The body carries the other pieces of a pluggable fibre transceiver. Datum in mm: centreline x, rear end y, top face z, latch side positive.
- Cage mouth stops it at y 47.5; 90 N latch pull.
- Sliding cover: inside 13.2 wide, to z 8.35; hooked edges x ±5.1, z 0.9; inward lances y 19–26, z 1.6–2.8, 0.55 deep; rear lip y 10.4–10.55.
- LC plugs: axes x ±3.125, z 4.15; ports 4.69 square; catches y 53.35.
- Optics: 4.0 collars, 3.0 groove at y 43–44; clamp top z 7.2, 1.9 hole at y 41.25; cans up to 5.6 across, y 33.8–39.6.
- Board: rests at z 5.25; M1.6 screws at y 15 and 29; 1.3 notches at x ±5.7, y 15; the host's connector takes its 9.2 wide edge from y 3.2.
- Latch lever: 6.4 wide, 1.6 pins with 1.0 ends, axis y 49.6, z 8.75.
- Handle: 0.8 wire axle, y 53, z 8.6; 1.3 crank turns from 10° to 100°; grip 2.4 × 1.8 at y 49.5, z -1.2.
- 500,000 a year; 0.7 W, no airflow.

So many seats in one piece, at this volume, call for a die casting. Zinc fills the thin walls and conducts the heat. The ports are drawn by a front slide with 0.5° draft and have their nominal size at mid-depth.

A 0.9 mm cross wall fits each barrel's groove and takes the plug's thrust. A rivet cast between the barrels is headed over the clamp.

Lever and handle drop into seats open towards the latch side. Six wall corners are then staked into lips over pins and axle, so no extra caps are needed. Two stop blocks meet the cage on one face and hold the lever's pins on the other. Each carries 45 N on 1.3 × 3.45 mm, 10 MPa in shear.

A rib leaning 10° stops the crank just past its highest point. A nub 0.8 mm high on the nose's top catches the grip. Grooves along the top take the cover's hooked edges, and notches in the flanks take its lances.

The model, in build123d:

```python
"""Body. As set: the rivet is spun into a head, and each punch takes a wall's top corner down into a lip."""

from math import cos, radians, sin, tan
from build123d import *

WIDTH, HEIGHT = 13.5, 8.5
STOP_Y = 47.5
OPEN_Y = 10.4
CARD_T = 1
CARD_DEPTH = 2.25
PORT, PORT_R, PORT_X, AXIS_Z = 4.69, 0.35, 6.25 / 2, 4.15
CATCH_Y, WINDOW_Y = 53.35, 49.5
EARS_W, EARS_Z, KEY_W, KEY_Z = 4.6, 0.7, 2.5, 0.6  # channels over the port for the latch's ears and its root
FIT, PLAY, GAP = 0.05, 0.15, 0.25
T = 0.15
BEND_R = 4 * T
DECK_Z = HEIGHT - T - PLAY
RELIEF_Y = 11.5
LANCE_Y, LANCE_Z, LANCE_SET = (19, 26), (1.6, 2.8), 0.55
BOARD_Z = HEIGHT - CARD_DEPTH - CARD_T
BOARD_END_Y = 33.2
SCREW_YS = (15, 29)
SCREW_D = 1.6
PEG_X, PEG_Y, PEG_D = 5.7, SCREW_YS[0], 1.2  # two pegs in notches centre the card and bear the connector's force
PIVOT_Y, PIVOT_Z = 49.6, 8.75
PIN_D = 1.6
PIN_END_D = 1
WIRE_D = 0.8
AXLE_Y = 53
ARM_Y = 56.3
CRANK_REST = 10
SWING = 90
GRIP_Y, GRIP_Z = 49.5, -1.2  # shut, the grip lies far back on the nose, where the LC plugs' latches are still low
GRIP_W = 2.4
GRIP_H = 1.8
GRIP_R = 0.8
LEVER_W = 6.4
LANE_Y, LANE_Z = 48.1, GRIP_Z + GRIP_H / 2 + PLAY  # from here forward the nose's top is lower, and the grip swings over it
NUB_W, NUB_Z, NUB_END_Y, NUB_SLOPE = 1.6, -0.95, 53.3, 50
DRAFT, PORT_DRAFT, LEAN, CAST_R, EDGE_R = 1, 0.5, 0.1, 0.3, 0.2  # LEAN: the draft of posts and ledges, in mm
BODY_W, RIM_Z, FLOOR_Z, RIM_T, WELL_W, BAY_W = WIDTH - 2 * (T + PLAY), 3, 1.7, 1, 10, 9.5
GROOVE_X, GROOVE_Z, RAIL_R, CORNER_BEVEL = (4.75, 5.5), 1.1, BEND_R - PLAY, 0.35
POST_Y, POST_BEVEL_Z = OPEN_Y + T, 6.7
LEDGE_Y, FRONT_LEDGE_Y = (12.5, 16), (30.6, 32.6)
PAD_L, PAD_Z = 1.9, (3.2, 5)  # on the ledges' flanks, where the cover's side walls press
SCREW_POST_D, THREAD_DEPTH, TAP_DRILL_D, DRILL_DEPTH = 3.4, 3.55, 1.25, 4.1
BLOCK_Y, WALL_Y, SEAT_D, HOLLOW_D, RECESS_W, TAIL_ROOM_Z = 39.8, (43.1, 44), 3.1, 5.9, 5, 5.5
SADDLE_Y = (BLOCK_Y, 42.7)
SADDLE_Z = 7.2
RIVET_Y, RIVET_D, HEAD_D, HEAD_H = sum(SADDLE_Y) / 2, 1.8, 2.9, 0.9  # one cast rivet in the clamp's middle presses it on both collars alike
NOSE_W, NOSE_Y = 13.6, ARM_Y - WIRE_D / 2
NOSE_Z, NOSE_CHAMFER, TOP_CHAMFER, CHANNEL_Y, CHANNEL_Z = -0.6, 1.3, 1, (49.4, 50.4, 51), 7.1
CHANNEL_X, STOP_CREST, STOP_TOP_Z = LEVER_W / 2 + PLAY, (47.9, 10.15), 10
SEAT_Y, SEAT_Z = (PIVOT_Y - PIN_D / 2, PIVOT_Y + PIN_D / 2 + 2 * FIT), PIVOT_Z - (PIN_D + FIT) / 2
CHEEK_X, CHEEK_Y = 5.6, PIVOT_Y - PIN_END_D / 2 - FIT
BEARING_X, BEARING_FOOT_Z, BEARING_CREST_Y, BEARING_Z = 4.95, 8.95, 51.2, 10.05
SLOT_Y = AXLE_Y - (WIRE_D + PLAY) / 2, AXLE_Y + (WIRE_D + PLAY) / 2
RIB_W, RIB_CREST_Y, RIB_LEAN = 3.6, 51.4, CRANK_REST + SWING - 90  # stop of the open bail: the whole crank lies on its face
RIB_Y = AXLE_Y - WIRE_D / 2 * (1 / cos(radians(RIB_LEAN)) - tan(radians(RIB_LEAN)))
STAKES = [((CHEEK_X, NOSE_W / 2), CHEEK_Y, 0.6, PIVOT_Z + (PIN_END_D + FIT) / 2, STOP_TOP_Z),
          *[((CHANNEL_X + 0.4, BEARING_X), wall, overhang, DECK_Z + WIRE_D + FIT, BEARING_Z) for wall, overhang in zip(SLOT_Y, (0.4, -0.4))]]
COLLAR_D = 4
CRADLE_D, CRADLE_Z = COLLAR_D + 2 * FIT, AXIS_Z + FIT  # the collar lies on the floor of its cradle, clear of the plated flanks


def span(u, v, radius=0, mode=Mode.ADD):
    """A rectangle from u[0] to u[1] and from v[0] to v[1], in the open sketch."""
    size = abs(u[1] - u[0]), abs(v[1] - v[0])
    with Locations((sum(u) / 2, sum(v) / 2)):
        if radius:
            RectangleRounded(*size, radius, mode=mode)
        else:
            Rectangle(*size, mode=mode)


def across(width):
    return -width / 2, width / 2


def at_y(y):
    """The x-z plane at y; it faces the rear."""
    return Plane.XZ.offset(-y)


def flank_y(z):
    """Where the nub's holding face, just clear of the grip's round edge, lies at a height."""
    round_y, round_z = GRIP_Y + GRIP_W / 2 - GRIP_R, GRIP_Z + GRIP_H / 2 - GRIP_R
    return round_y + (GRIP_R + FIT) / sin(radians(NUB_SLOPE)) + (round_z - z) / tan(radians(NUB_SLOPE))


def stop_block():
    """Meets the cage's mouth and bears the lever's pin; its cheek lies beside the pin's end."""
    with BuildPart() as block:
        with BuildSketch(Plane.YZ.offset(CHANNEL_X)):
            Polygon((STOP_Y, DECK_Z), (SEAT_Y[0], DECK_Z), (SEAT_Y[0], STOP_TOP_Z), STOP_CREST, align=None)
        extrude(amount=NOSE_W / 2 - CHANNEL_X)
        fillet(block.faces().sort_by(Axis.Y)[0].edges().sort_by(Axis.Z)[1:], EDGE_R)
        with BuildSketch(Plane.YZ.offset(CHEEK_X)):
            span((SEAT_Y[0], CHEEK_Y), (SEAT_Z, STOP_TOP_Z))
        extrude(amount=NOSE_W / 2 - CHEEK_X)
    return block.part


def port():
    """The room for one LC plug, whose middle has the standard's size, and the channel in which its ears pass under the catches."""
    mouth = PORT + (NOSE_Y - STOP_Y) * tan(radians(PORT_DRAFT))
    with BuildPart() as room:
        with BuildSketch(at_y(NOSE_Y)):
            with Locations((PORT_X, AXIS_Z)):
                RectangleRounded(mouth, mouth, PORT_R)
        extrude(amount=NOSE_Y - STOP_Y, taper=PORT_DRAFT)
        with BuildSketch(at_y(NOSE_Y)):
            with Locations((PORT_X, 0)):
                span(across(EARS_W), (EARS_Z, AXIS_Z), EDGE_R)
        extrude(amount=NOSE_Y - CATCH_Y + 0.1, taper=PORT_DRAFT)
    return room.part


def casting():
    with BuildPart() as body:
        # tray with rear posts, board ledges and the block behind the nose; one half, mirrored below
        with BuildSketch(Plane.YZ) as side:
            Polygon((0, 0), (STOP_Y, 0), (STOP_Y, DECK_Z), (BLOCK_Y + LEAN, DECK_Z), (BLOCK_Y, AXIS_Z), (BLOCK_Y, RIM_Z),
                    (FRONT_LEDGE_Y[1] + LEAN, RIM_Z), (FRONT_LEDGE_Y[1], BOARD_Z), (FRONT_LEDGE_Y[0], BOARD_Z), (FRONT_LEDGE_Y[0] - LEAN, RIM_Z),
                    (LEDGE_Y[1] + LEAN, RIM_Z), (LEDGE_Y[1], BOARD_Z), (LEDGE_Y[0], BOARD_Z), (LEDGE_Y[0] - LEAN, DECK_Z),
                    (RELIEF_Y, DECK_Z), (POST_Y + LEAN, POST_BEVEL_Z), (POST_Y, RIM_Z), (0, RIM_Z), align=None)
            fillet(side.vertices().group_by(Axis.X)[0].sort_by(Axis.Y)[-1], EDGE_R)
        extrude(amount=BODY_W / 2)
        # groove and rail for the cover's hooked edge, bevel under its upper bend
        with BuildSketch(Plane.XZ):
            span(GROOVE_X, (0, GROOVE_Z))
            span((GROOVE_X[1], BODY_W / 2), (0, T))
            with Locations((BODY_W / 2, DECK_Z)):
                RegularPolygon(CORNER_BEVEL, 4)
        extrude(amount=-STOP_Y, mode=Mode.SUBTRACT)
        fillet([e for e in body.edges().filter_by(Axis.Y) if abs(e.center().Z - T) < 0.01], RAIL_R)
        # well for the host's connector, bay under the board, hollow for the optics
        with BuildSketch(Plane.XY.offset(RIM_Z)):
            span(across(WELL_W), (RIM_T, POST_Y), CAST_R)
        extrude(amount=FLOOR_Z - RIM_Z, taper=DRAFT, mode=Mode.SUBTRACT)
        with BuildSketch(at_y(BLOCK_Y)) as bay:
            Polygon((0, FLOOR_Z), (BAY_W / 2 - LEAN, FLOOR_Z), (BAY_W / 2 + LEAN, DECK_Z), (0, DECK_Z), align=None)
            fillet(bay.vertices().group_by(Axis.Y)[0].sort_by(Axis.X)[-1], CAST_R)
        extrude(amount=BLOCK_Y - OPEN_Y + 1, mode=Mode.SUBTRACT)
        with BuildSketch(at_y(BLOCK_Y)):
            with Locations((PORT_X, AXIS_Z)):
                Circle(HOLLOW_D / 2)
        extrude(amount=BLOCK_Y - BOARD_END_Y, mode=Mode.SUBTRACT)
        # notch for the cover's lance, pads for its side wall, peg for the board
        with BuildSketch(Plane.YZ.offset(BODY_W / 2)):
            span((LANCE_Y[0] - 2 * FIT, LANCE_Y[1]), (LANCE_Z[0] - GAP, RIM_Z))
        extrude(amount=-LANCE_SET, mode=Mode.SUBTRACT)
        with BuildSketch(Plane.XY.offset(PAD_Z[0])):
            with Locations(*[(BODY_W / 2, sum(ledge) / 2) for ledge in (LEDGE_Y, FRONT_LEDGE_Y)]):
                Trapezoid(PAD_L, PLAY, 20, rotation=-90, align=(Align.CENTER, Align.MIN))
        extrude(amount=PAD_Z[1] - PAD_Z[0])
        with Locations((PEG_X, PEG_Y, BOARD_Z)):
            Cylinder(PEG_D / 2, CARD_T, align=(Align.CENTER, Align.CENTER, Align.MIN))
        chamfer(body.edges().filter_by(GeomType.CIRCLE).sort_by_distance((PEG_X, PEG_Y, DECK_Z))[0], EDGE_R)
        # nose
        with BuildSketch(Plane.YZ) as nose:
            span((STOP_Y, NOSE_Y), (NOSE_Z, DECK_Z))
            for corner, size in ((NOSE_Z, TOP_CHAMFER), (DECK_Z, NOSE_CHAMFER)):
                chamfer(nose.vertices().sort_by_distance((NOSE_Y, corner, 0))[0], size)
            Polygon((LANE_Y, NOSE_Z), (NOSE_Y, NOSE_Z), (NOSE_Y, LANE_Z), (LANE_Y + LEAN, LANE_Z), align=None, mode=Mode.SUBTRACT)
        extrude(amount=NOSE_W / 2)
        # LC port, with the window and the key slot that leave its two catches
        add(port(), mode=Mode.SUBTRACT)
        depth = AXIS_Z - PORT / 2 - NOSE_Z
        with BuildSketch(Plane.XY.offset(NOSE_Z)):
            with Locations((PORT_X, 0)):
                span(across(EARS_W), (WINDOW_Y, CATCH_Y + depth * tan(radians(DRAFT))))
                span(across(KEY_W), (CATCH_Y, NOSE_Y + 1))
        extrude(amount=depth + 0.5, taper=DRAFT, mode=Mode.SUBTRACT)
        with BuildSketch(Plane.XY.offset(NOSE_Z)):
            with Locations((PORT_X, 0)):
                span(across(KEY_W), (STOP_Y, WINDOW_Y + 1))
        extrude(amount=depth + 0.5, mode=Mode.SUBTRACT)
        # recess for the barrel, into which the key slot runs on
        with BuildSketch(at_y(STOP_Y)) as recess:
            with Locations((PORT_X, DECK_Z)):
                Trapezoid(RECESS_W, DECK_Z - FLOOR_Z, 90 - DRAFT, rotation=180, align=(Align.CENTER, Align.MIN))
            fillet(recess.vertices().group_by(Axis.Y)[0], CAST_R)
        extrude(amount=STOP_Y - WALL_Y[1], mode=Mode.SUBTRACT)
        with BuildSketch(Plane.XY.offset(FLOOR_Z)):
            with Locations((PORT_X, 0)):
                span(across(KEY_W), (WALL_Y[1], STOP_Y))
        extrude(amount=KEY_Z - FLOOR_Z, mode=Mode.SUBTRACT)
        # cross wall in the barrel's groove, cradle under its collar, room for the lever
        with BuildSketch(at_y(WALL_Y[1])):
            with Locations((0, DECK_Z)):
                Trapezoid(2 * PORT_X + RECESS_W, DECK_Z - AXIS_Z, 90 - DRAFT, rotation=180, align=(Align.CENTER, Align.MIN))
            with Locations((PORT_X, AXIS_Z)):
                Circle(SEAT_D / 2)
        extrude(amount=WALL_Y[1] - BLOCK_Y, mode=Mode.SUBTRACT)
        with BuildSketch(at_y(WALL_Y[0])):
            with Locations((PORT_X, CRADLE_Z)):
                Circle(CRADLE_D / 2)
        extrude(amount=WALL_Y[0] - BLOCK_Y, mode=Mode.SUBTRACT)
        with BuildSketch(Plane.YZ):
            Polygon((WALL_Y[1], TAIL_ROOM_Z), (CHANNEL_Y[0], TAIL_ROOM_Z), (CHANNEL_Y[0], CHANNEL_Z), (CHANNEL_Y[1], CHANNEL_Z),
                    (CHANNEL_Y[2], DECK_Z), (WALL_Y[1], DECK_Z), align=None)
        extrude(amount=CHANNEL_X, mode=Mode.SUBTRACT)
        # seat of the lever's pin between stop block and rear post; the bail turns between the two posts
        with BuildSketch(Plane.YZ.offset(CHANNEL_X)):
            span(SEAT_Y, (SEAT_Z, DECK_Z))
        extrude(amount=NOSE_W / 2, mode=Mode.SUBTRACT)
        add(stop_block())
        (behind, ahead), front = SLOT_Y, NOSE_Y - NOSE_CHAMFER
        with BuildSketch(Plane.YZ.offset(CHANNEL_X)):
            Polygon((SEAT_Y[1], DECK_Z), (behind, DECK_Z), (behind, BEARING_Z), (BEARING_CREST_Y, BEARING_Z), (SEAT_Y[1], BEARING_FOOT_Z), align=None)
            Polygon((ahead, DECK_Z), (front, DECK_Z), (front - EDGE_R, BEARING_Z), (ahead, BEARING_Z), align=None)
        extrude(amount=BEARING_X - CHANNEL_X)
        # rib that stops the crank, nub that holds the grip
        with BuildSketch(Plane.YZ):
            Polygon((CHANNEL_Y[2], DECK_Z), (RIB_Y, DECK_Z), (RIB_Y - (BEARING_Z - DECK_Z) * tan(radians(RIB_LEAN)), BEARING_Z), (RIB_CREST_Y, BEARING_Z), align=None)
        extrude(amount=RIB_W / 2)
        with BuildSketch(Plane.YZ) as nub:
            foot, crest = (flank_y(z) for z in (LANE_Z, NUB_Z))
            Polygon((foot, LANE_Z), (crest, NUB_Z), (crest + GAP, NUB_Z), (NUB_END_Y, LANE_Z), align=None)
            fillet(nub.vertices().group_by(Axis.Y)[0], EDGE_R)
        extrude(amount=NUB_W / 2)
        mirror(about=Plane.YZ)
        # posts for the screws
        with BuildSketch(Plane.XY.offset(BOARD_Z)):
            with Locations(*[(0, y) for y in SCREW_YS]):
                Circle(SCREW_POST_D / 2)
        extrude(amount=FLOOR_Z - BOARD_Z, taper=-DRAFT)
        # rivet for the clamp, long enough for its head
        with BuildSketch(Plane.XY.offset(AXIS_Z)):
            with Locations((0, RIVET_Y)):
                Circle((RIVET_D + FIT) / 2)
        extrude(amount=SADDLE_Z - AXIS_Z + HEAD_H * (HEAD_D / RIVET_D) ** 2, taper=PORT_DRAFT)
    return body.part


def tapped_casting():
    with BuildPart() as body:
        add(casting())
        with Locations(*[(0, y, BOARD_Z) for y in SCREW_YS]):
            Hole(SCREW_D / 2, THREAD_DEPTH)
            Hole(TAP_DRILL_D / 2, DRILL_DEPTH)
            with Locations((0, 0, -DRILL_DEPTH)):
                Cone(0, TAP_DRILL_D / 2, 0.3 * TAP_DRILL_D, align=(Align.CENTER, Align.CENTER, Align.MAX), mode=Mode.SUBTRACT)
    return body.part


with BuildPart() as body:
    add(tapped_casting())
    with Locations((0, RIVET_Y, SADDLE_Z)):
        Cylinder(HEAD_D / 2, HEIGHT, align=(Align.CENTER, Align.CENTER, Align.MIN), mode=Mode.SUBTRACT)
        Cylinder(HEAD_D / 2, HEAD_H, align=(Align.CENTER, Align.CENTER, Align.MIN))
    for (inner, outer), y, overhang, under, top in STAKES:
        middle = (under + top) / 2
        for x in (inner, -outer):
            with BuildSketch(Plane.YZ.offset(x)):
                span((y - overhang, y), (middle, top + GAP))
            extrude(amount=outer - inner, mode=Mode.SUBTRACT)
            with BuildSketch(Plane.YZ.offset(x)):
                span((y, y + overhang), (under, middle))
            extrude(amount=outer - inner)

result = body.part
```
